- Joins the eye of a hydraulic cylinder to a clevis on a rockbreaker's arm. Five per machine, 300 a year.
- Datum: the middle of the eye, z = 0, on the pin's axis.
- The eye holds a bronze bush, 50 mm long, with a 55 mm bore and a grease groove at z = 0. It swings on the pin.
- Clevis bosses with 55 mm bores lie from 32.5 to 112.5 mm on each side.
- One boss has a 10.5 mm cross hole at z = −97.5, for an M10 bolt that must keep the pin from turning and sliding.
- Grease enters at the other end, through a G3/8 nipple.
- Load: 178 kN across the pin, either way, with shock.
- Dust and rain.

If each boss takes its 89 kN about 20 mm inside its face, the pin bends with 89 × 0.040 = 3.6 kN m. A 55 mm pin then sees about 220 MPa, too much for mild steel under shock. So it is 42CrMo4, turned from bar. The surface is induction hardened and ground, because the bush swings on it in grit.

It is ground to 54.88 mm, which gives 0.12 mm of play in the bores. At 230 mm long it stands 2.5 mm out of each boss, with 2 mm chamfers to start it.

A 10.5 mm cross hole, 17.5 mm from one end, lines up with the boss for the locking bolt. From the other end a grease way runs just past the middle, where a 6 mm outlet meets the bush's groove. The way stops there, so the far half stays solid up to the cross hole.

The part in CadQuery (millimetres):

```python
"""Clevis pin. Here z = 0 is the end by the cross hole, so the middle of the eye lies at z = 115."""

from math import radians, tan
import cadquery as cq

SMALL_PIN = 55
PIN_PLAY = 0.12
SIDE_GAP = 2.5
EYE_HALF = 30
CLEVIS_BOSS = 80
LOCK_FROM_END = 15
LOCK_HOLE = 10.5
PIN_PROUD = 2.5
CLEVIS_PIN_HALF = EYE_HALF + SIDE_GAP + CLEVIS_BOSS + PIN_PROUD
PIN_LOCK = LOCK_FROM_END + PIN_PROUD
NIPPLE_D, NIPPLE_PITCH = 16.66, 1.337  # G 3/8
GREASE_REACH = 155  # of the tap drill; a deeper outlet opens into its point

diameter = SMALL_PIN
length = 2 * CLEVIS_PIN_HALF
grease_at = CLEVIS_PIN_HALF
lock_at = PIN_LOCK

piece = (
    cq.Workplane("XY")
    .circle((diameter - PIN_PLAY) / 2)
    .extrude(length)
    .faces("<Z or >Z")
    .edges()
    .chamfer(2)
)

# A tapped hole down from the far end, with the drill's further depth and point.
core = round(2 * (NIPPLE_D - NIPPLE_PITCH)) / 4
drilled = min(grease_at + 4, GREASE_REACH)
tapped = (
    cq.Workplane("XZ", origin=(0, 0, length))
    .polyline([
        (0, 3),
        (NIPPLE_D / 2, 3),
        (NIPPLE_D / 2, -12),
        (core, -12),
        (core, -drilled),
        (0, -drilled - core / tan(radians(59))),
    ])
    .close()
    .revolve(360, (0, 0), (0, 1))
)

grease_outlet = (
    cq.Workplane("YZ", origin=(0, 0, length - grease_at))
    .circle(6 / 2)
    .extrude(diameter / 2 + 3)
)

lock_hole = (
    cq.Workplane("YZ", origin=(0, 0, lock_at))
    .circle(LOCK_HOLE / 2)
    .extrude(diameter, both=True)
)

result = piece.cut(tapped).cut(grease_outlet).cut(lock_hole)
```
